Design the floor of a 300 kg transport vehicle, 4.2 kN laden. We need 150 a year, for indoor use. Datum: midway between the drive wheels, x forward; the plate's top is 43 mm above the ground.

The surrounding shell is 796 × 576 inside, with round ends, and fixes at (±183, ±271), M6. On top stand a Ø114.3 column at the centre (six M6 on 102) and Ø49 column feet at (±128, ±128), with 14 mm pilots and two M8 at ±18 in x. All five must stand in one plane. Pivot seats at (115, ±228) and (−270, 0) take four M8 and two 6 mm dowels each. Ribs stand at y ±88 and x 172, 76 and −184. Six buffers screw in with M6 studs at (67, ±225), (163, ±225) and (−270, ±40). Eight shelf posts at (200, ±38), (266, ±38), (−178, ±140) and (−310, ±45) take one M6 screw each from below.

These pass through: wheels 150 × 40 at y ±238 to 278; gearboxes 84 long, from y ±159 outward; castors sweeping radius 64 at (260, ±160) and (−270, ±140); floor sensors 160 × 30, crosswise at x ±350, and 90 × 30, lengthwise at x 210. Each sensor hangs from a carrier on the plate, held by four M4 screws at ±91 along the sensor and ±15 across it.

Many openings and five coplanar seats point to laser-cut plate, machined only where it matters. I use 7.94 mm S235, which welds to the ribs. Slots of 30.2 × 5.7 take the ribs' tabs, so the frame locates itself for welding.

The outline is 790 × 570, about 3 mm inside the shell. The wheel wells are open to the side and reach x ±77; at the plate's top the wheel spans ±68. The castor openings have radius 68, 4 mm outside the sweep. That leaves a rim under 9 mm wide outside the front ones, so nothing is fixed there.

Welding distorts the plate. The column seats are therefore spot-faced 1 mm deep afterwards, Ø116 and Ø50, in one set-up with the 14.3 mm pilot holes. Sensor windows are 166 × 36. A further opening, 90 × 120, lies behind the centre column.

CAD program (FreeCAD, mm):

```python
"""Base plate. z = 0 is its underside, 35.06 above the ground."""

import math
import FreeCAD as App
import Part
from FreeCAD import Vector

BASE_T = 7.94
ARM_T = 12.7
CLEAR = {3: 3.4, 4: 4.5, 5: 5.5, 6: 6.6, 8: 9}
DOWEL_PRESS = 5.98
LENGTH = 800
WIDTH = 580
END_R, CORNER_R = 330, 100
LAND = 3  # flat between two rolled radii
END_X = LENGTH / 2 - END_R
LUG_X = 183
LUG_SCREW_Y = 271


def four(x, y):
    return [(x, y), (-x, y), (-x, -y), (x, -y)]


def ring(count, circle, start=0):
    return [(circle / 2 * math.cos(a), circle / 2 * math.sin(a)) for a in (math.radians(start + 360 * k / count) for k in range(count))]


def around(centre, points):
    return [(centre[0] + x, centre[1] + y) for x, y in points]


BASE_INSET = 5
RIB_Y = 88
RIB_ENDS = (-196, 230)
RIB_TABS = (-120, 20, 205)
CROSS_X = 76
CROSS_TABS = (-45, 45)
FRONT_RIB_X = 172
REAR_X = RIB_ENDS[0] + 12
TAB_W = 30
TAB_PLAY = 0.2
TAB_SLOT_W = 5.7
CONTROL_FEET = [(x, s * 38) for x in (200, 266) for s in (1, -1)]
TRAY_FEET = [(x, s * y) for x, y in ((-178, 140), (-310, 45)) for s in (1, -1)]
TAPE_X = 350
TAG_X = 210
CARRIER_SCREWS = four(91, 15)
SENSOR_WINDOW = (166, 36)
WHEEL_W = 40
WHEEL_OUT = 278
ARM_OUT = WHEEL_OUT - WHEEL_W - 4
ARM_Y = ARM_OUT - ARM_T / 2
PIVOT_X = 115
BOSS_L = 40
BUSH_FLANGE = 1.5
SEAT_CHEEK = 12
SEAT_GAP = BOSS_L + 2 * BUSH_FLANGE + 0.2
SEAT_SCREWS, SEAT_DOWELS = four(12, 13), [(0, s * (SEAT_GAP + SEAT_CHEEK) / 2) for s in (1, -1)]
BUFFER_ARM = 48
BEAM_BUFFER_ARM = 40
BUFFER_Y = ARM_Y - 2.5
CASTOR_ROOM = 68
BEAM_X, BEAM_Y, FRONT_X, FRONT_Y = -270, 140, 260, 160
CASTORS = [(FRONT_X, FRONT_Y), (FRONT_X, -FRONT_Y), (BEAM_X, BEAM_Y), (BEAM_X, -BEAM_Y)]
SEATS = [(PIVOT_X, ARM_Y, 0), (PIVOT_X, -ARM_Y, 180), (BEAM_X, 0, 90)]
BUFFERS = [(PIVOT_X + k * BUFFER_ARM, s * BUFFER_Y) for s in (1, -1) for k in (1, -1)] + [(BEAM_X, k * BEAM_BUFFER_ARM) for k in (1, -1)]
PILLAR_SCREWS = ring(6, 102)
GUIDE = 128
GUIDES = four(GUIDE, GUIDE)
POST_PILOT = 14
POST_SCREWS = [(-18, 0), (18, 0)]
PILOT_HOLE = POST_PILOT + 0.3
PILLAR_SPOT = 116
POST_SPOT = 50
SPOT_DEEP = 1


def drill(shape, points, z, d, depth=BASE_T):
    """Holes of diameter d into the face at z."""
    return shape.cut([Part.makeCylinder(d / 2, depth, Vector(x, y, z - depth)) for x, y in points])


def round_corners(shape, radius):
    return shape.makeFillet(radius, [e for e in shape.Edges if e.BoundBox.ZLength > BASE_T / 2])


def opening(x, y, length, width):
    return Part.makeBox(length, width, BASE_T, Vector(x - length / 2, y - width / 2, 0))


def plan(inset):
    """The body's plan, inset from the outside of the shell."""
    step, big, small = END_R - CORNER_R, END_R - inset, CORNER_R - inset
    turn = math.asin((WIDTH / 2 - CORNER_R) / math.hypot(step, LAND)) - math.atan2(LAND, step)
    a = Vector(END_X + big * math.cos(turn), big * math.sin(turn), 0)
    b = a + Vector(-math.sin(turn), math.cos(turn), 0) * LAND
    c = Vector(b.x - small * math.cos(turn), WIDTH / 2 - inset, 0)
    middle = (turn + math.pi / 2) / 2
    m = Vector(c.x + small * math.cos(middle), c.y - small + small * math.sin(middle), 0)
    edges = []
    for sx, sy in four(1, 1):
        p, q, r, t = [Vector(sx * v.x, sy * v.y, 0) for v in (a, b, m, c)]
        edges.append(Part.makeLine(p, q))
        edges.append(Part.Arc(q, r, t).toShape())
    for s in (1, -1):
        edges.append(Part.Arc(Vector(s * a.x, -a.y, 0), Vector(s * (END_X + big), 0, 0), Vector(s * a.x, a.y, 0)).toShape())
        edges.append(Part.makeLine(Vector(-c.x, s * c.y, 0), Vector(c.x, s * c.y, 0)))
    return Part.Face(Part.Wire(Part.sortEdges(edges)[0]))


def turned(points, turn):
    rotation = App.Rotation(Vector(0, 0, 1), turn)
    return [rotation.multVec(Vector(x, y, 0)) for x, y in points]


def seat_points(points):
    return [(x + v.x, y + v.y) for x, y, turn in SEATS for v in turned(points, turn)]


CARRIERS = [(TAPE_X, 90), (-TAPE_X, 90), (TAG_X, 0)]
CARRIER_HOLES = [(x + v.x, v.y) for x, turn in CARRIERS for v in turned(CARRIER_SCREWS, turn)]
POST_HOLES = [p for g in GUIDES for p in around(g, POST_SCREWS)]

wheel_in, side = WHEEL_OUT - WHEEL_W - 2, WIDTH / 2 + 20
well = [(-54, 150), (47, 150), (47, wheel_in), (77, wheel_in), (77, side), (-77, side), (-77, wheel_in), (-54, wheel_in)]

base = plan(BASE_INSET).extrude(Vector(0, 0, BASE_T))

well_face = Part.Face(Part.makePolygon([Vector(x, y, 0) for x, y in well + well[:1]]))
wheel_well = round_corners(well_face.extrude(Vector(0, 0, BASE_T)), 5)
base = base.cut([wheel_well, wheel_well.mirror(Vector(0, 0, 0), Vector(0, 1, 0))])

openings = [Part.makeCylinder(CASTOR_ROOM, BASE_T, Vector(x, y, 0)) for x, y in CASTORS]
for x, turn in CARRIERS:
    window = round_corners(opening(x, 0, *SENSOR_WINDOW), 4)
    openings.append(window.rotated(Vector(x, 0, 0), Vector(0, 0, 1), turn))
openings += [opening(x, s * RIB_Y, TAB_W + TAB_PLAY, TAB_SLOT_W) for x in RIB_TABS for s in (1, -1)]
openings += [opening(x, y, TAB_SLOT_W, TAB_W + TAB_PLAY) for x in (FRONT_RIB_X, CROSS_X, REAR_X) for y in CROSS_TABS]
openings.append(round_corners(opening(-118, 0, 90, 120), 15))
base = base.cut(openings)

base = drill(base, seat_points(SEAT_SCREWS) + POST_HOLES, BASE_T, CLEAR[8])
base = drill(base, PILLAR_SCREWS + CONTROL_FEET + TRAY_FEET, BASE_T, CLEAR[6])
base = drill(base, [(0, 0)], BASE_T, PILLAR_SPOT, SPOT_DEEP)
base = drill(base, GUIDES, BASE_T, POST_SPOT, SPOT_DEEP)
base = drill(base, GUIDES, BASE_T, PILOT_HOLE)
base = drill(base, seat_points(SEAT_DOWELS), BASE_T, DOWEL_PRESS)
base = drill(base, BUFFERS + four(LUG_X, LUG_SCREW_Y), BASE_T, 6)
base = drill(base, CARRIER_HOLES, BASE_T, 4)

result = base
Part.show(result)
```
